The right thigh of a humanoid robot is closed behind by a cover, which must let the knee fold. Datum: hip axis, x toward the other leg, y backward, z up.

- The knee's axis is at z −370 and bends 100°. The shin's cover takes half of that angle.
- Thigh bone: 30 mm square along z, its rear face at y 15. Sleeves of the front cover end there at x 0, z −123 and −280, ready for 3.5 mm screws from behind.
- Front cover, meeting at y = 0: x −55 to 106 at z −76, −51 to 48 at z −380. It takes 2.9 mm screws at (x, z) = (−42, −76) and (−41, −293), and sends its own through at (83, −68) and (45, −321).
- Cables behind the bone reach y 60.
- The pelvis fills x above 44, z above −27, and x above 10 from z 20 up.
- Knocks only; 5 a year.

The knee shapes this cover. From just in front of the knee's axis its lower edge rises backward at 50°, half of the full bend, so thigh and shin covers close on each other like a book. At the back the edge ends some 70 mm above the axis.

The wall is 2.4 mm of sintered PA12, sanded and painted. It bulges to 75 mm behind the hip axis, which clears the cables. The top slopes down toward the inner side, out of the pelvis's way.

Two bosses stand on the bone's rear face. Their screws go into the sleeves there, which fixes both covers to the bone. Two more screws pass at the seam, and two bosses take those from the front. The lower of these two sits at z −301, where its whole end meets the wall. At z −321, the height of the front cover's screw, the slanting cut for the knee would take away the wall behind it, and only about a quarter of its end, 20 of 79 mm², would hang on the cover. So the front cover's designer must move that screw hole and its boss up 20 mm, to z −301 too, before either cover is made; until then that screw misses this boss. Every head sits in a sunk well on 2.5 mm of nylon, within a driver's reach, so the cover comes off without touching the leg.

Two upright slots and a slanting one open the back.

CAD program (CadQuery, mm):

```python
"""Thigh rear right."""

import math
import cadquery as cq

THIGH = 370
WALL = 2.4  # sintered shells
BOSS = 10
SINK = 6.6
CLEAR = {2.9: 3.3, 3.5: 3.9}
PILOT = {2.9: 2.3}  # for thread-forming screws in nylon
THIGH_ROWS = [(-380, -48, 51, -48, 48, 2.6), (-336, -58, 53, -52, 52, 2.6), (-296, -64, 54, -56, 56, 2.6), (-216, -74, 56, -63, 63, 2.5), (-136, -94, 57, -70, 71, 2.5), (-76, -106, 55, -73, 75, 2.5), (-16, -107, 49, -74, 75, 2.5), (30, -107, 41, -73, 73, 2.5), (74, -107, 31, -70, 70, 2.5)]
THIGH_TOP = [(31, 72), (27, 42, 90), (10, 4, 90), (-24, -28, 90), (-66, -49, 120), (-112, -60)]
THIGH_SLOTS = [[(34, -254, 3), (7, -243, 4), (11, -268, 3), (29, -277, 4)]]
THIGH_REAR_SLOTS = [[(21, -119, 9), (21, -93, 9)], [(22, -220, 13), (22, -176, 13)]]  # daylight behind the upper three
THIGH_FRONT_SCREWS, THIGH_REAR_SCREWS, THIGH_SPAR_SCREWS = [(-83, -68), (-45, -301)], [(42, -76), (41, -293)], [(0, -123), (0, -280)]  # the lowest boss stays above the knee's cut
KNEE_BEND = 100  # the shells are cut back behind the knee by half of it each
SPAR = 30


def outline(corners):
    """A sketch through corners (a, b), or (a, b, radius) where they are rounded."""
    spots = [cq.Vector(c[0], c[1]) for c in corners]
    sketch = cq.Workplane("XZ")
    for k, corner in enumerate(corners):
        here = start = spots[k]
        if len(corner) == 3:
            back = (spots[k - 1] - here).normalized()
            on = (spots[(k + 1) % len(spots)] - here).normalized()
            half, radius = back.getAngle(on) / 2, corner[2]
            start = here + back * (radius / math.tan(half))
            middle = here + (back + on).normalized() * (radius / math.sin(half) - radius)
            end = here + on * (radius / math.tan(half))
        sketch = sketch.lineTo(start.x, start.y) if k else sketch.moveTo(start.x, start.y)
        if len(corner) == 3:
            sketch = sketch.threePointArc((middle.x, middle.y), (end.x, end.y))
    return sketch.close()


def boss(d, span, spots):
    """Cylinders along y at spots (x, z)."""
    return cq.Workplane("XZ", origin=(0, span[0], 0)).pushPoints(spots).circle(d / 2).extrude(span[0] - span[1])


def arc_of(x0, x1, y_mid, y_far, n, z):
    """Half a section, from x1 round y_far to x0."""
    turns = [k * math.pi / 400 for k in range(401)]
    fine = [
        cq.Vector(
            (x0 + x1) / 2 + (x1 - x0) / 2 * math.copysign(abs(math.cos(t)) ** (2 / n), math.cos(t)),
            y_mid + (y_far - y_mid) * (abs(math.sin(t)) ** (2 / n) if 0 < k < 400 else 0),
            z,
        )
        for k, t in enumerate(turns)
    ]
    run = [0]
    for a, b in zip(fine, fine[1:]):
        run.append(run[-1] + (b - a).Length)
    points = [fine[0]]
    for k in range(1, 12):
        s = run[-1] * k / 12
        i = sum(r <= s for r in run) - 1
        points.append(fine[i] + (fine[i + 1] - fine[i]) * ((s - run[i]) / (run[i + 1] - run[i])))
    points.append(fine[-1])
    way = math.copysign(run[-1] / 12, y_far - y_mid)
    return cq.Edge.makeSpline(
        points,
        tangents=[cq.Vector(0, way, 0), cq.Vector(0, -way, 0)],
        parameters=list(range(13)),
        scale=False,
    )


def even(rows, count):
    """Rows at even steps, on curves that pass through the given ones without overshooting."""
    steps = [math.hypot(b[0] - a[0], max(abs(v - u) for u, v in zip(a[1:5], b[1:5]))) for a, b in zip(rows, rows[1:])]
    rates = [[(v - u) / h for u, v in zip(a, b)] for a, b, h in zip(rows, rows[1:], steps)]
    slopes = [rates[0], *([2 * p * q / (p + q) if p * q > 0 else 0 for p, q in zip(a, b)] for a, b in zip(rates, rates[1:])), rates[-1]]
    out = []
    for i in range(count):
        s, k = i * sum(steps) / (count - 1), 0
        while k < len(steps) - 1 and s > steps[k]:
            s, k = s - steps[k], k + 1
        t, h = s / steps[k], steps[k]
        out.append([(1 + 2 * t) * (1 - t) ** 2 * a + t * (1 - t) ** 2 * h * p + t * t * (3 - 2 * t) * b + t * t * (t - 1) * h * q for a, b, p, q in zip(rows[k], rows[k + 1], slopes[k], slopes[k + 1])])
    return out


def inset(rows, wall):
    """The rows of the room behind a wall, which runs 1 past both ends."""
    near = [(rows[max(k - 1, 0)], rows[min(k + 1, len(rows) - 1)]) for k in range(len(rows))]
    rows = [[r[0], *(r[i] + wall * math.hypot(1, (b[i] - a[i]) / (b[0] - a[0])) * (1 if i % 2 else -1) for i in range(1, 5)), r[5]] for r, (a, b) in zip(rows, near)]
    rows[0][0], rows[-1][0] = rows[0][0] - 1, rows[-1][0] + 1
    return rows


def body(rows, wall):
    """The room inside the wall of the rear half."""
    sections = []
    for z, x0, x1, _, y1, n in inset(rows, wall):
        line = cq.Edge.makeLine(cq.Vector(x0, -1, z), cq.Vector(x1, -1, z))
        sections.append(cq.Wire.assembleEdges([arc_of(x0, x1, -1, y1, n, z), line]))
    return cq.Workplane(obj=cq.Solid.makeLoft(sections))


def half_shell(rows):
    """The rear half, with its bosses and their screw holes."""
    sections, outer = [], even(rows, 18)
    for row, room in zip(outer, inset(outer, WALL)):
        arcs = [arc_of(r[1], r[2], 0, r[4], r[5], row[0]) for r in (row, room)]
        lines = [
            cq.Edge.makeLine(arcs[0].startPoint(), arcs[1].startPoint()),
            cq.Edge.makeLine(arcs[0].endPoint(), arcs[1].endPoint()),
        ]
        sections.append(cq.Wire.assembleEdges([*arcs, *lines]))
    shell = cq.Workplane(obj=cq.Solid.makeLoft(sections))

    within = body(outer, WALL / 2)
    for spots, foot in ((THIGH_REAR_SCREWS + THIGH_FRONT_SCREWS, 0), (THIGH_SPAR_SCREWS, SPAR / 2)):
        shell = shell.union(boss(BOSS, (foot, 200), spots).intersect(within))

    for spots, foot, d in ((THIGH_REAR_SCREWS, 0, 2.9), (THIGH_SPAR_SCREWS, SPAR / 2, 3.5)):
        shell = shell.cut(boss(CLEAR[d], (foot - 1, foot + 3), spots))
        shell = shell.cut(boss(SINK + d - 2.9, (foot + 2.5, 200), spots))
    return shell.cut(boss(PILOT[2.9], (-1, 8), THIGH_FRONT_SCREWS))


def knee_relief(z):
    """The wedge behind the knee, for the shell above it."""
    reach = math.tan(math.radians(KNEE_BEND / 2))
    return (
        cq.Workplane("YZ")
        .polyline([(-4, z), (90, z + 94 * reach), (90, z - 20), (-4, z - 20)])
        .close()
        .extrude(120, both=True)
    )


def make_thigh_rear():
    shell = half_shell(THIGH_ROWS)
    shell = shell.cut(outline([*THIGH_TOP, (-112, 90), (31, 90)]).extrude(90, both=True))
    arch = [(-46, -378), (-30, -353, 45), (32, -353, 45), (50, -378), (50, -390), (-46, -390)]
    shell = shell.cut(outline(arch).extrude(90, both=True))  # arch over the knee
    shell = shell.cut(knee_relief(-THIGH))
    for (x, z0, r), (_, z1, _) in THIGH_REAR_SLOTS:
        slot = cq.Workplane("XZ").center(x, (z0 + z1) / 2).slot2D(z1 - z0 + 2 * r, 2 * r, 90)
        shell = shell.cut(slot.extrude(90, both=True))
    for slot in THIGH_SLOTS:
        shell = shell.cut(outline(slot).extrude(90, both=True))
    return shell


result = make_thigh_rear().mirror("YZ")
```
